- Forms the inner side of two ball turns at one end of a rolling carriage.
- Positions: from the rail's centre plane, the rail's foot and the body's end face.
- Balls: 2 mm, passing from ±4.9 mm to ±8.1 mm, all 4.2 mm up. They turn 180 degrees at 1.6 mm radius about upright axes in the body's end face, at ±6.5 mm.
- Cap: its inner face lies 0.8 mm from the body and holds the outer half of the turns. Its 1.45 mm pegs pass through at ±8.2 mm, 8 mm up.
- M1.6 screws pass at ±5.2 mm, 8 mm up, and clamp with about 95 N each.
- Rail: 9 mm wide, 6.5 mm high; no contact.
- Room: within the body's end, 20 mm wide, from 2 to 10 mm up.
- Balls move at 0.5 m/s in oil, up to 60 °C.
- 200,000 a year.

Balls rub past this plate at 0.5 m/s, so it is acetal, which slides well and stands oil. Injection moulding gives the curved passages without machining.

The passages have a 2.2 mm bore, 0.1 mm clear all round a ball. Between each pair stands a half-round bridge, 1 mm wide at the body's face and of 0.5 mm radius at ball height. It narrows towards the cap, and the passages' outer walls close in the same way. The two mould halves can therefore meet inside the passages and draw straight apart, with no slides.

The plate is a U that clears the rail by 0.2 mm. Peg holes of 1.5 mm locate it on the cap's pegs; screw holes of 1.8 mm leave the screws free. A 0.1 mm chamfer runs round the outer edge at the cap.

CAD program (build123d, mm):

```python
"""Guide plate. The face that meets the body lies on z = 0; y is the height above the rail's foot."""

from build123d import *

RAIL_W = 9
RAIL_H = 6.5
RAIL_CHAMFER = 0.3
BALL_D = 2
RACE_X, RACE_Z = 4.9, 4.2  # centre of a loaded row
TURN_R = 1.6
RETURN_D = 2.2
TURN_X, RETURN_X = RACE_X + TURN_R, RACE_X + 2 * TURN_R
BODY_CHAMFER = 0.4
SCREW_X = 5.2
SCREW_Z = 8
SCREW_HOLE = 1.8
CAP_W = 19.8
CAP_TOP = 9.6
CAP_BOTTOM = 2.1
CAP_CHAMFER = 1
PLATE_T = 0.8
SEAM = 0.1
CAP_GAP = 0.2  # clear of the rail
PEG_X = 8.2
PEG_Z = 8
PEG_HOLE = 1.5
ON_BASE = (Align.CENTER, Align.MIN)


def pair(x, *rest):
    """A place and its mirror image across the rail."""
    return Locations((x, *rest), (-x, *rest))


def rail_room(gap):
    """The rail's outline above the carriage's underside, grown by a gap."""
    with BuildSketch() as room:
        with Locations((0, CAP_BOTTOM)):
            Rectangle(RAIL_W + 2 * gap, RAIL_H + gap - CAP_BOTTOM, align=ON_BASE)
        chamfer(room.vertices().group_by(Axis.Y)[-1], RAIL_CHAMFER + gap / 2)
        with pair(RACE_X, RACE_Z):
            Circle(BALL_D / 2 - gap, mode=Mode.SUBTRACT)
    return room.sketch


def end_outline(gap):
    """Outline of the plate: a U that follows the rail. Its tongues at the loaded rows are later cut away by the turns."""
    with BuildSketch() as outline:
        with Locations((0, CAP_BOTTOM)):
            Rectangle(CAP_W, CAP_TOP - CAP_BOTTOM, align=ON_BASE)
        chamfer(outline.vertices().group_by(Axis.Y)[-1], CAP_CHAMFER)
        chamfer(outline.vertices().group_by(Axis.Y)[0], BODY_CHAMFER)
        add(rail_room(gap), mode=Mode.SUBTRACT)
    return outline.sketch


def turn_rooms(cored=False):
    """Both U-turns of one end; cored, they take in their middles."""
    with BuildPart() as rooms:
        with BuildSketch():
            with Locations((RETURN_X, RACE_Z)):
                Circle(RETURN_D / 2)
                if cored:
                    Rectangle(TURN_R, RETURN_D, align=(Align.MAX, Align.CENTER))
        revolve(axis=Axis((TURN_X, 0, 0), (0, -1, 0)), revolution_arc=180)
        mirror(about=Plane.YZ)
    return rooms.part


with BuildPart() as plate:
    extrude(end_outline(CAP_GAP), PLATE_T)
    rim = plate.edges().group_by(Axis.Z)[-1]
    chamfer([e for e in rim if abs(e.center().X) > TURN_X or e.center().Y > SCREW_Z], SEAM)
    add(turn_rooms(), mode=Mode.SUBTRACT)  # leaves a half-round bridge, the inside of each turn
    with pair(SCREW_X, SCREW_Z, PLATE_T):
        Hole(SCREW_HOLE / 2)
    with pair(PEG_X, PEG_Z, PLATE_T):
        Hole(PEG_HOLE / 2)

result = plate.part
```
